Four small rods in each toy pass the tilt of a stabiliser bar to a rotor's blade grip, which makes 1,200,000 a year.

Each rod joins two balls, 2 mm across, one straight above the other at rest, with centres 10.2 mm apart. Both are 8.4 mm from the mast's axis, on studs that point outward from it. The studs' necks are 1.1 mm thick and widen from 7.07 mm inward.

The upper ball tilts with the bar by up to 18° each way, the lower one with the grip by up to 13°, once a turn. The rotor reaches 3,050 rpm. The joints must move with hardly any friction or slack, or the toy wanders.

An assembler pushes the rod on by hand, from outside. It must never fly off.

Free joints that snap on by hand suggest acetal: it slides on the balls without grease and springs back after the snap. The rod is one moulding with a cup at each end, 10.2 mm apart, both open toward the mast.

Each seat is 2.1 mm, so the ball has 0.1 mm of play. A 0.3 mm barb on the outer jaw narrows the mouth to 1.8 mm, and the jaw must give 0.2 mm to let the ball in. A slit 0.7 mm wide cuts that jaw free, so that it bends on the cup's back instead of stretching the whole rim.

Spin pulls the rod outward, off its balls: about 0.07 g at 8.4 mm and 319 rad/s is only 0.06 N, which the barb has to hold.

The cups are 3.7 mm across, which leaves 0.8 mm of wall. The shank is 1.5 mm wide and blends into them.

The part in FreeCAD (millimetres):

```python
"""Pitch link. Lies along y, with its cups open toward -z; they are widest at their faces, where the mould parts."""

import math
import FreeCAD as App
import Part
from FreeCAD import Vector

DRAFT = 0.6
FLOAT = 0.1  # the slit runs this much and 0.05 more past the seat, into the cup's back
LINK_L = 10.2
CUP_D, CUP_BACK, CUP_FACE = 3.7, 1.8, -1.1
SHANK_W, SHANK_TOP, SHANK_BLEND = 1.5, 0.5, 1.5
SEAT_D, CUP_BARB, CUP_SLIT = 2.1, 0.3, 0.7  # the slit frees the cup's outer jaw, which springs on the cup's back and catches the ball


def sin(angle):
    return math.sin(math.radians(angle))


def cos(angle):
    return math.cos(math.radians(angle))


def lean(height):
    """What the draft takes off a wall over this height."""
    return abs(height) * sin(DRAFT) / cos(DRAFT)


def cup_socket():
    """The hollow of a link's cup, open toward -z: a seat for the ball, a barb with its lead-in on the jaw toward -y, and the slit."""
    r = SEAT_D / 2
    barb_y = CUP_BARB - r
    barb_z = -math.sqrt(r ** 2 - barb_y ** 2)
    socket = Part.makeCylinder(r, -CUP_FACE, Vector(0, 0, CUP_FACE))
    points = [(barb_y - 0.2, CUP_FACE), (SEAT_D, CUP_FACE), (SEAT_D, 0), (barb_y, 0), (barb_y, barb_z)]
    outline = Part.makePolygon([Vector(-SEAT_D, y, z) for y, z in points + points[:1]])
    socket = socket.common(Part.Face(outline).extrude(Vector(2 * SEAT_D, 0, 0)))
    socket = socket.fuse(Part.makeSphere(r)).removeSplitter()

    slit_top = r + FLOAT + 0.05
    slit_bottom = CUP_FACE - SEAT_D / 2
    slit = Part.makeBox(2 * CUP_D, CUP_SLIT, slit_top - slit_bottom, Vector(-CUP_D, -CUP_SLIT / 2, slit_bottom))
    slit = slit.makeFillet(0.2, [
        e for e in slit.Edges
        if abs(e.CenterOfMass.z - slit_top) < 0.01 and abs(abs(e.CenterOfMass.y) - CUP_SLIT / 2) < 0.01
    ])
    return socket.fuse(slit).removeSplitter()


def other_end(shape):
    """A copy of a shape, turned round to the link's far end."""
    return shape.rotated(Vector(0, LINK_L / 2, 0), Vector(0, 0, 1), 180)


waist = CUP_D / 2 - lean(2 * CUP_FACE)
start, end = Vector(waist, 0, 0), Vector(1, 0, CUP_BACK)
chord = end - start
bulge = 2.8 - math.sqrt(2.8 ** 2 - (chord.Length / 2) ** 2)
middle = (start + end) * 0.5 + Vector(chord.z, 0, -chord.x) * (bulge / chord.Length)
sides = Part.makePolygon([
    end,
    Vector(0, 0, CUP_BACK),
    Vector(0, 0, CUP_FACE),
    Vector(CUP_D / 2, 0, CUP_FACE),
    start,
])
profile = Part.Wire(sides.Edges + [Part.Arc(start, middle, end).toShape()])
cup = Part.Face(profile).revolve(Vector(0, 0, 0), Vector(0, 0, 1), 360)

end_r = CUP_D / 2 - 0.25
blend_x = SHANK_W / 2 + SHANK_BLEND
blend_y = math.sqrt((end_r + SHANK_BLEND) ** 2 - blend_x ** 2)


def blend(side, far):
    """Start, middle and end of the blend from a round end into the shank's side."""
    k = end_r / (end_r + SHANK_BLEND)
    half_turn = math.atan2(blend_y, blend_x) / 2
    points = [
        (blend_x * k, blend_y * k),
        (blend_x - SHANK_BLEND * math.cos(half_turn), blend_y - SHANK_BLEND * math.sin(half_turn)),
        (SHANK_W / 2, blend_y),
    ]
    return [Vector(side * x, LINK_L - y if far else y, CUP_FACE) for x, y in points]


a1, a2, a3 = blend(1, False)
b1, b2, b3 = blend(1, True)
c1, c2, c3 = blend(-1, True)
d1, d2, d3 = blend(-1, False)
shank = Part.Wire([curve.toShape() for curve in (
    Part.Arc(a1, a2, a3),
    Part.LineSegment(a3, b3),
    Part.Arc(b3, b2, b1),
    Part.Arc(b1, Vector(0, LINK_L + end_r, CUP_FACE), c1),
    Part.Arc(c1, c2, c3),
    Part.LineSegment(c3, d3),
    Part.Arc(d3, d2, d1),
    Part.Arc(d1, Vector(0, -end_r, CUP_FACE), a1),
)])
link = Part.Face(shank).extrude(Vector(0, 0, SHANK_TOP - CUP_FACE))
link = link.makeChamfer(0.25, [e for e in link.Edges if e.CenterOfMass.z > SHANK_TOP - 0.01])

link = link.fuse(cup).fuse(other_end(cup)).removeSplitter()
socket = cup_socket()
link = link.cut(socket).cut(other_end(socket)).removeSplitter()

result = link
Part.show(result)
```
